- This is the rear member of a small frame that hangs a payload from a drone's cross tube.
- The frame's other rails are 20 mm square with 6 mm slots, and slot connectors, slot nuts and caps for that system must fit this part too.
- Datum: its outer end face. There it butts against a side rail, held by an M5 x 12 screw whose head lies in that rail's slot.
- At 177 mm another rail butts against its front face. That rail's M5 button screw has its head in this part's slot and needs a 3 mm key from behind.
- At 197 mm a tube clamp, 36 mm wide, sits on the rear face. It has a key 22 x 5.8 x 1.5 mm and takes two M4 x 25 bolts at 5.5 mm either side of its middle. Nothing may stand out in front.
- Worst load: 250 N down, 113.5 mm outboard of the clamp's middle.
- Outdoor use; 600 a year.

The slots settle the stock: 20 mm slotted profile in 6063-T6, sawn to length and anodised. It is cut at 217 mm, because the clamp ends at 215 mm.

The load bends the rail with 250 x 113.5 = 28,400 N mm. The corners and the upper and lower lips alone give about 610 mm³, so the stress is 47 MPa, far below yield.

The profile's 4.2 mm core is the tapping size for M5, so the outer end is simply tapped 13 mm deep. A 4.2 mm hole right through at 177 mm passes the key.

An M4 head is 7 mm wide and won't enter a 6 mm slot. The two 4.5 mm bolt holes, at 191.5 and 202.5 mm, are therefore counterbored 7.5 mm wide from the front, down to the slot's floor at 6.1 mm. The 4 mm heads then lie below the face.

CAD program (CadQuery, mm):

```python
"""Rear rail."""

import cadquery as cq

PROFILE, PROFILE_R, CORE_D = 20, 2, 4.2
SLOT_W, SLOT_DEPTH = 6, 6.1
LIP, CAVITY_W, CAVITY_DEPTH = 1.8, 11, 3.4  # inside of the slot
HALF = PROFILE / 2
OUTER_X, INNER_X = 315, 128  # axes of the two short rails
REAR_L = 217
CROSS_AT = OUTER_X - HALF - INNER_X  # the inner rail's place along the long rails
END_THREAD, KEY_HOLE = 13, 4.2  # end screws lie in the slots, and a key reaches them through the rail
M4_CLEAR = 4.5
M4_HEAD_BORE = 7.5
UPPER_X = 108
UPPER_SCREW_X = 5.5


def slot():
    """The slot in the +x side, along the whole rail."""
    floor, cavity = HALF - SLOT_DEPTH, HALF - CAVITY_DEPTH
    half = [
        (HALF, SLOT_W / 2),
        (HALF - LIP, SLOT_W / 2),
        (HALF - LIP, CAVITY_W / 2),
        (cavity, CAVITY_W / 2),
        (floor, CAVITY_W / 2 - cavity + floor),
    ]
    points = [(x, -y) for x, y in half] + half[::-1]
    return cq.Workplane("XY").polyline(points).close().extrude(REAR_L)


def at_slot_mouth(edge):
    x, y = sorted((abs(edge.Center().x), abs(edge.Center().y)))
    return abs(x - SLOT_W / 2) < 0.01 and abs(y - HALF) < 0.01


def profile():
    """The slotted profile, as long as the rail."""
    body = cq.Workplane("XY").rect(PROFILE, PROFILE).extrude(REAR_L).edges("|Z").fillet(PROFILE_R)
    for angle in (0, 90, 180, 270):
        body = body.cut(slot().rotate((0, 0, 0), (0, 0, 1), angle))
    body = body.edges("|Z").filter(at_slot_mouth).fillet(0.4)
    return body.cut(cq.Workplane("XY").circle(CORE_D / 2).extrude(REAR_L))


UPPER_SCREWS_AT = [OUTER_X - HALF - UPPER_X + x for x in (-UPPER_SCREW_X, UPPER_SCREW_X)]

rail = profile().cut(cq.Workplane("XY").circle(5 / 2).extrude(END_THREAD))
rail = (
    rail.copyWorkplane(cq.Workplane("XZ", origin=(0, -HALF, 0)))
    .pushPoints([(0, CROSS_AT)])
    .hole(KEY_HOLE, PROFILE)
)
rail = (
    rail.copyWorkplane(cq.Workplane("XZ", origin=(0, -HALF, 0)))
    .pushPoints([(0, z) for z in UPPER_SCREWS_AT])
    .cboreHole(M4_CLEAR, M4_HEAD_BORE, SLOT_DEPTH, PROFILE)
)

result = rail
```
